Children change the battery of a toy quadcopter through this door in its belly, with their fingers. In mm: X across, Y lengthwise with the tail at -Y, z from the floor it stands on.
- Opening: X=±17.7, front edge Y=17.5, open at the tail
- Hinge slots: 3.1 wide at Y=13.3, z=6.8, from X=±17.7 to ±20.3, open at the top; the door is laid in from inside the body, then the cradle shuts them at z=8.35. The door must swing 100° and stay on
- Latch ledges: tops at z=6.2, outside X=±17.7, Y=-25.5 to -19.5
- Cell: 25 x 42 x 8, Y=-32 to 10, underside z=4.6; pushes down with 14 N when the parcel is dropped
- Mated battery plugs: 13 x 5.3 x 4, lying across behind the cell, back to Y=-38.9
- Cradle: side walls above, at X=±12.9 to ±13.9, end at z=9.6; two corners that stop the cell from sliding back, at X=±9.5 to ±13.8, Y=-33.5 to -32.3, reach down to z=5.2
- Nothing lower than z=1.5
- Yearly need: 100,000

ABS is springy enough for latches in one piece with the door, and moulding makes pins, hooks and plate in one shot.

Each latch is an arm 19.5 mm long, 2.2 mm thick and about 5.9 mm deep. Its hook overlaps the ledge by 0.7 mm. To clear it takes 3EId/L³, about 4 N with L = 18 mm to the hook's middle and E = 2,200 MPa, and a little less as the root gives. The strain is 1.5td/L² = 0.7 %. Grips reach down to z=2 for the fingers.

In a drop the cell's weight acts 24 mm behind the hinge, and the hooks sit 36 mm behind it. They carry two thirds of the 14 N, under 5 N each, on flat undersides that don't cam open.

The plate is only 1 mm thick. Two walls 4.9 mm high stiffen it, guide the cell with 0.3 mm a side, and close against the cradle. A 1.1 mm lip along the tail keeps the plugs in.

The 2.8 mm pins stand on ears tied to those walls.

The model, in CadQuery:

```python
"""Battery door."""

import math
import cadquery as cq

WALL = 1
DRAFT = 0.6
DOOR_HALF = 17.5
DOOR_Z = 3.6
DOOR_T = 1
DOOR_TAIL = -40
DOOR_CORNER = -42.5
DOOR_LIP = 1.1
DOOR_TOP = DOOR_Z + DOOR_T
HINGE_Y = 13.3
HINGE_Z = 6.8
PIN_D = 2.8
PIN_END = 20
DOOR_FRONT = HINGE_Y + 1.6
TRAY_TOP, TRAY_T, TRAY_BACK, BRACE_TOP = 9.5, 1.2, -31.5, 7.4  # the walls that stiffen the door and guide the cell
LATCH_ROOT = -4.5
LATCH_TIP = -24
LATCH_T = 2.2
LATCH_GAP = 1.3
LATCH_BLOCK = 2.5
HOOK_Z = 6.3
HOOK_L = 3
HOOK_OUT = 0.9
GRIP_H = 1.6
CRADLE_HALF = 12.8
LEAN = math.tan(math.radians(DRAFT))


def rib(length, width, root, tip):
    """A rib with draft, length by width at its tip."""
    grow = 2 * LEAN * abs(tip - root)
    return (
        cq.Workplane("XY", origin=(0, 0, root))
        .rect(length + grow, width + grow)
        .workplane(offset=tip - root)
        .rect(length, width)
        .loft(ruled=True)
    )


front, inner = DOOR_FRONT, DOOR_HALF - LATCH_T

# the tail is an arc, square to the centre line
turn = math.atan2(DOOR_TAIL - DOOR_CORNER, DOOR_HALF)
tail_r = DOOR_HALF / math.sin(2 * turn)
slab = (
    cq.Workplane("XY", origin=(0, 0, DOOR_Z))
    .moveTo(0, DOOR_TAIL)
    .threePointArc(
        (tail_r * math.sin(turn), DOOR_TAIL - tail_r * (1 - math.cos(turn))),
        (DOOR_HALF, DOOR_CORNER),
    )
    .lineTo(DOOR_HALF, front)
    .lineTo(0, front)
    .close()
    .extrude(DOOR_T + DOOR_LIP)
)
half = slab.cut(slab.translate((0, WALL, DOOR_T)))  # leaves a lip along the tail

# frees the latch
half = half.cut(
    cq.Workplane("XY")
    .center(inner - LATCH_GAP / 2, (LATCH_ROOT + LATCH_TIP - 1.2) / 2)
    .rect(LATCH_GAP - 0.1, LATCH_ROOT - LATCH_TIP + 1.2)
    .extrude(DOOR_TOP)
).cut(
    cq.Workplane("XY")
    .center(DOOR_HALF, LATCH_TIP - 0.6)
    .rect(2 * LATCH_T + LATCH_GAP, 1.2)
    .extrude(DOOR_TOP)
)

# latch arm
half = half.union(
    rib(LATCH_T - 0.1, LATCH_ROOT - LATCH_TIP - 0.1, DOOR_TOP, TRAY_TOP)
    .translate((DOOR_HALF - LATCH_T / 2, (LATCH_ROOT + LATCH_TIP) / 2, 0))
)
# its root, tied to the tray's wall
half = half.union(
    rib(DOOR_HALF - CRADLE_HALF - 0.1, LATCH_BLOCK, DOOR_TOP, TRAY_TOP)
    .translate(((DOOR_HALF + CRADLE_HALF) / 2, LATCH_ROOT + (LATCH_BLOCK - 0.2) / 2, 0))
)
half = half.union(
    rib(TRAY_T - 0.1, HINGE_Y - TRAY_BACK, DOOR_TOP, TRAY_TOP)
    .translate((CRADLE_HALF + TRAY_T / 2, (HINGE_Y + TRAY_BACK) / 2, 0))
)
# brace from the ear to the latch
half = half.union(
    rib(WALL, HINGE_Y - LATCH_ROOT - 1, DOOR_TOP, BRACE_TOP)
    .translate((DOOR_HALF - WALL / 2 - 0.1, (HINGE_Y + LATCH_ROOT) / 2 + 0.5, 0))
)

# finger grip and hook with its lead-in
half = half.union(
    cq.Workplane("XZ", origin=(0, LATCH_TIP, 0))
    .polyline([
        (inner + 0.05, DOOR_Z),
        (inner + 0.6, DOOR_Z - GRIP_H),
        (DOOR_HALF - 0.1, DOOR_Z - GRIP_H),
        (DOOR_HALF, DOOR_Z),
        (DOOR_HALF, HOOK_Z),
        (DOOR_HALF + HOOK_OUT, HOOK_Z),
        (DOOR_HALF + HOOK_OUT, HOOK_Z + 0.3),
        (DOOR_HALF - 0.1, TRAY_TOP),
        (inner + 0.6, TRAY_TOP),
    ])
    .close()
    .extrude(-HOOK_L)
)

# hinge ear, which reaches to the tray's wall
ear_r = front - HINGE_Y
half = half.union(
    cq.Workplane("YZ", origin=(DOOR_HALF, 0, 0))
    .moveTo(HINGE_Y - ear_r, DOOR_TOP)
    .lineTo(HINGE_Y + ear_r, DOOR_TOP)
    .lineTo(HINGE_Y + ear_r, HINGE_Z)
    .threePointArc((HINGE_Y, HINGE_Z + ear_r), (HINGE_Y - ear_r, HINGE_Z))
    .close()
    .extrude(CRADLE_HALF + 0.2 - DOOR_HALF)
)
half = half.union(
    cq.Workplane("YZ", origin=(DOOR_HALF, HINGE_Y, HINGE_Z))
    .circle(PIN_D / 2)
    .extrude(PIN_END - DOOR_HALF)
)
half = half.faces(">X").edges().chamfer(0.3)

door = half.mirror("YZ", union=True)
# rib between the hinge ears
door = door.union(
    rib(2 * (DOOR_HALF - WALL), WALL, DOOR_TOP, BRACE_TOP).translate((0, HINGE_Y, 0))
)

result = door
```
